Beside its toothed sprocket, a rubber track needs a smooth round surface to lie on, one on each side of the teeth. Design one drum that serves both sides.

Measure outward from the track's middle plane. The sprocket plate's face is at 11 mm. Its hub, 69.9 mm in diameter, reaches at least 24 mm. Six M10 bolts on a 124 mm circle pass through plate and drums. The track's inside runs at 140 mm radius. Its guide horns reach out to 40 mm from the middle plane and in to 119 mm radius. The track's edge is at 115 mm. On the machine's inner side a fixed axle housing of 46 mm radius comes as near as 30 mm.

Track tension presses each drum with up to 5.7 kN; the teeth take the drive. Mud and grit. 800 a year.

The drum has to bolt on at 11 mm, yet leave the space out to 40 mm free for the horns, and clear a fixed housing inside it. That calls for a dished shape: a flat flange at the hub, a cone outward, and a rim beyond the horns. Sand-cast iron gives it in one piece and wears well under rubber.

The flange is 8 mm thick, from 11 to 19 mm, which leaves 11 mm to the axle housing. The cone stays inside 108 mm radius, below the horn tips. The rim runs from 42 to 85 mm at 140 mm radius, 2 mm clear of the horns. Its wall thins from 9 to 7 mm toward the open side, so the core draws.

I turn the 70 mm bore, which centres the drum on the hub, together with the flange face and the rim. Six 11 mm holes take the bolts. Fillets of 5 and 6 mm ease the changes of section.

The part in build123d (millimetres):

```python
"""Sprocket drum."""

import math
from build123d import *

END_R = 140
RIM_IN, RIM_OUT = 42, 85  # from the track's middle plane; the rims of a sprocket's two drums straddle the guide horns
M10_CLEAR = 11
SPROCKET_T = 22
SPROCKET_HUB_R = 35
DRUM_FLANGE, DRUM_BOLT_R, DRUM_BOLTS = 19, 62, 6


def chamfered(points):
    """The outline with its chamfers cut; radii stay marked."""
    out = []
    for before, p, after in zip(points[-1:] + points, points, points[1:] + points[:1]):
        if len(p) > 2 and p[2] > 0:
            out += [tuple(p[i] + (q[i] - p[i]) * p[2] / math.dist(p[:2], q[:2]) for i in (0, 1)) for q in (before, after)]
        else:
            out.append(p)
    return out


def outline(points, plane=Plane.XY):
    corners, runs = chamfered(points), []
    for before, p, after in zip(corners[-1:] + corners, corners, corners[1:] + corners[:1]):
        at = Vector(p[:2])
        if len(p) == 2:
            runs.append([at])
            continue
        a, b = ((Vector(q[:2]) - at).normalized() for q in (before, after))
        half, r = math.radians(a.get_angle(b) / 2), -p[2]
        runs.append([at + a * (r / math.tan(half)), at + (a + b).normalized() * (r / math.sin(half) - r), at + b * (r / math.tan(half))])
    edges = []
    for run, following in zip(runs, runs[1:] + runs[:1]):
        edges += [Edge.make_three_point_arc(*run)] if len(run) > 1 else []
        edges += [Edge.make_line(run[-1], following[0])] if (run[-1] - following[0]).length > 1e-6 else []
    face = Face(Wire(edges))
    return plane * (face if face.normal_at().Z > 0 else -face)


def half_section(profile):
    return outline(profile, Plane.XZ)


SPROCKET_DRUM = [(SPROCKET_HUB_R, SPROCKET_T / 2, 1), (88, SPROCKET_T / 2), (108, RIM_IN, -5), (END_R, RIM_IN, 1.5), (END_R, RIM_OUT, 1.5), (END_R - 7, RIM_OUT),
                 (END_R - 9, RIM_IN + 7, -5), (104, RIM_IN + 7, -6), (84, DRUM_FLANGE, -5), (SPROCKET_HUB_R, DRUM_FLANGE, 0.5)]

with BuildPart() as drum:
    revolve(half_section(SPROCKET_DRUM), Axis.Z)
    with PolarLocations(DRUM_BOLT_R, DRUM_BOLTS):
        Hole(M10_CLEAR / 2)

result = drum.part
```
